- Closes the left and right ends of a steel instrument case that holds 220 V parts. The tooling budget allows one tool for both ends.
- Datum: y from the front face, z from the floor's underside, depth from the sheet's cut edge.
- The case is 1 mm sheet: front y 0 to 1, floor z 0 to 1, top z 51 to 52, rear y 144 to 145.
- The top cover slides in from the rear; its lip lies at y 145 to 146.
- Holes of 3.4 mm, all 6 mm in from the edge: floor y 17; rear z 16 and 36; a 1 mm tab, 6 mm wide, with its underside at z 46 and its end 2.25 mm in from the edge, hole at y 39, screwed from above.
- Room inwards: 7.5 mm generally, 10 mm at the holes and at the same places mirrored about mid-height. The bench is 6 mm below the floor.
- Load: the 1.75 kg case lifted by one end, 17 N.
- Indoors; 8,000 a year.

One tool for both ends means that the plate must work upside down. It is symmetrical about mid-height: lugs for the floor and tab screws come in pairs, top and bottom. Of six lugs, four are used at either end.

Flame-retardant ABS suits a mains enclosure and takes tapping screws directly. The plate is injection moulded, 150 × 56 × 3 mm, with a 1 mm recess that leaves a 2 mm web inside the rim.

A rib 7 mm deep and 1.4 mm thick enters the case with 0.5 mm clearance and locates the plate. A 1.5 mm lip covers the cut edge outside. The lip is open at the rear, where the cover slides in.

Each lug has a 2.3 mm pilot hole for a 2.9 mm screw and a pocket beside it against sink marks. Three slides core the lugs, from top, bottom and rear. Draft is 0.6°.

The model, in CadQuery:

```python
"""End plate, as it sits at the right end.

The origin is at the middle of the case's depth and height, on the sheet's cut edge; x to the rear, y up, z out of the case.
So x is the brief's y less 73, and y is the brief's z less 26. FLOOR, MID, TOP and TIE_TOP are heights over the bench.
"""

import math

import cadquery as cq

SHEET = 1
CASE_D = 146
CASE_H = 52
FOOT_H = 6
FLOOR, MID, TOP = FOOT_H + SHEET, FOOT_H + CASE_H / 2, FOOT_H + CASE_H
REAR = CASE_D - SHEET
RAMP_ANGLE = 30
TIE_SLOPE = 8
TIE_SCREW_Y = 39
END_PROUD, END_T, END_LIP, END_RIM, END_RECESS, END_PLAY = 2, 3, 1.5, 4, 1, 0.5
RIB_T, RIB_H, LUG_W, LUG_L, LUG_H, LUG_IN, LUG_PILOT = 1.4, 7, 6.8, 9, 9.2, 6, 2.3
FLOOR_SCREW_Y, REAR_SCREW_PITCH = 17, 20
DRAFT = 0.6

RAMP_FOOT = TOP - 1.5 * SHEET - TIE_SLOPE * math.sin(math.radians(RAMP_ANGLE))
TIE_TOP = RAMP_FOOT + SHEET / 2
LUGS = [
    cq.Location(cq.Plane((y - CASE_D / 2, side * reach, 0), (side, 0, 0), (0, side, 0)))
    for side in (-1, 1)
    for y, reach in ((FLOOR_SCREW_Y, MID - FLOOR), (TIE_SCREW_Y, TIE_TOP - SHEET - MID))
]
LUGS += [
    cq.Location(cq.Plane((CASE_D / 2 - 2 * SHEET, side * REAR_SCREW_PITCH / 2, 0), (0, -1, 0), (1, 0, 0)))
    for side in (-1, 1)
]


def rounded(length, height, radius):
    return cq.Sketch().rect(length, height).vertices().fillet(radius)


def lug_core():
    """Pilot hole, room for the screw's head and a pocket against sink; z out of the lug's face, y away from the web."""
    pilot = cq.Workplane("XY").center(0, LUG_IN).circle(LUG_PILOT / 2).extrude(-LUG_L)
    room = (
        cq.Workplane("XY")
        .center(0, LUG_IN)
        .rect(LUG_W, 2 * (LUG_IN - END_LIP) - 0.8)
        .extrude(LUG_L, taper=-DRAFT)
    )
    pocket = (
        cq.Workplane("XY")
        .center(0, END_LIP + 1.15)
        .rect(LUG_W - 2 * RIB_T, 1.5)
        .extrude(-LUG_L, taper=DRAFT)
    )
    return pilot.union(room).union(pocket)


length, height = CASE_D + 2 * END_PROUD, CASE_H + 2 * END_PROUD
plate = cq.Workplane("XY").placeSketch(rounded(length, height, 0.6)).extrude(END_T, taper=DRAFT)
recess = (
    cq.Workplane("XY", origin=(0, 0, END_T))
    .placeSketch(rounded(length - 2 * END_RIM, height - 2 * END_RIM, 1.5))
    .extrude(-END_RECESS, taper=10)
)
plate = plate.cut(recess)

# rib under the sheet
rib_l, rib_w, rib_r = REAR - 2 * (SHEET + END_PLAY), CASE_H - 2 * (SHEET + END_PLAY), 2.5
rib = (
    cq.Workplane("XY", origin=(-SHEET / 2, 0, 0))
    .placeSketch(rounded(rib_l, rib_w, rib_r))
    .extrude(-RIB_H, taper=DRAFT)
)
inside = (
    cq.Workplane("XY", origin=(-SHEET / 2, 0, 0))
    .placeSketch(rounded(rib_l - 2 * RIB_T, rib_w - 2 * RIB_T, rib_r - RIB_T))
    .extrude(-RIB_H, taper=-DRAFT)
)
# it runs round the tab and its screw
bays = (
    cq.Workplane("XY")
    .pushPoints([(TIE_SCREW_Y - CASE_D / 2, side * CASE_H / 2) for side in (-1, 1)])
    .rect(LUG_W + 2 * RIB_T + 0.4, 2 * (TOP - TIE_TOP + SHEET + RIB_T))
    .extrude(-RIB_H, taper=DRAFT)
)
plate = plate.union(rib).cut(inside.cut(bays))

# lip over the sheet's edge, open at the rear for the cover
opening = (
    cq.Workplane("XY", origin=(END_PROUD, 0, 0))
    .placeSketch(rounded(length + 2 * END_PLAY, CASE_H + 2 * END_PLAY, 1.5))
    .extrude(-END_LIP)
)
lip = cq.Workplane("XY").placeSketch(rounded(length, height, 0.6)).extrude(-END_LIP).cut(opening)
plate = plate.union(lip)

lug = cq.Workplane("XZ").center(0, -LUG_L / 2).rect(LUG_W, LUG_L).extrude(-LUG_H, taper=DRAFT)
for place in LUGS:
    plate = plate.union(cq.Workplane(obj=lug.val().moved(place)))
plate = plate.faces("<Z").edges().chamfer(0.8)

core = lug_core()
for place in LUGS:
    plate = plate.cut(cq.Workplane(obj=core.val().moved(place)))

result = plate
```
